The inside of a sliding compartment door is a ribbed plastic pan, and this part gives it a smooth, wipeable face flush with the pan's rim, so that bags can't catch when the door rises. From the centre of the rim's plane, the pan is open 150 mm up and down and 178 mm to each side, with four upright ribs at 50 and 150 mm left and right whose tips can be set to any depth; screw bosses up to 6.6 mm across stand 165 mm out on both sides. Goods reach it through a mouth 320 mm wide, and a 15 kg load on a 10 degree ramp leans on it with 26 N, for 2,000 doors a year.

Nothing here needs shape beyond a flat panel, so it is die-cut from 1.5 mm ABS sheet, which wipes clean and bonds to the ribs.

The panel is 316 x 299 mm with 3 mm corners. The height leaves 0.5 mm to the pan's walls at top and bottom. The width covers all but 2 mm a side of the mouth and stays more than 3 mm clear of the screw bosses.

The ribs leave spans of 100 mm. If a bag shares its 26 N among the three spans, each sags about 0.6 mm, taken as simply supported with a modulus of 2,200 MPa. The rib tips are set 1.5 mm below the rim, so the face comes out flush.

The model, in FreeCAD:

```python
"""Lower lining."""

import FreeCAD as App
import Part
from FreeCAD import Vector

WALL = 3
SEAM = 0.5
DOOR_FOOT = 276
LINING_W = 316
LINING_T = 1.5
LOWER_DOOR_TOP = 582

width = LOWER_DOOR_TOP - DOOR_FOOT - 2 * (WALL + SEAM)
t = LINING_T

flat = Part.makeBox(LINING_W, width, t, Vector(-LINING_W / 2, -width / 2, 0))
corners = [e for e in flat.Edges if e.BoundBox.ZLength > t / 2]
flat = flat.makeFillet(3, corners)

result = flat
Part.show(result)
```
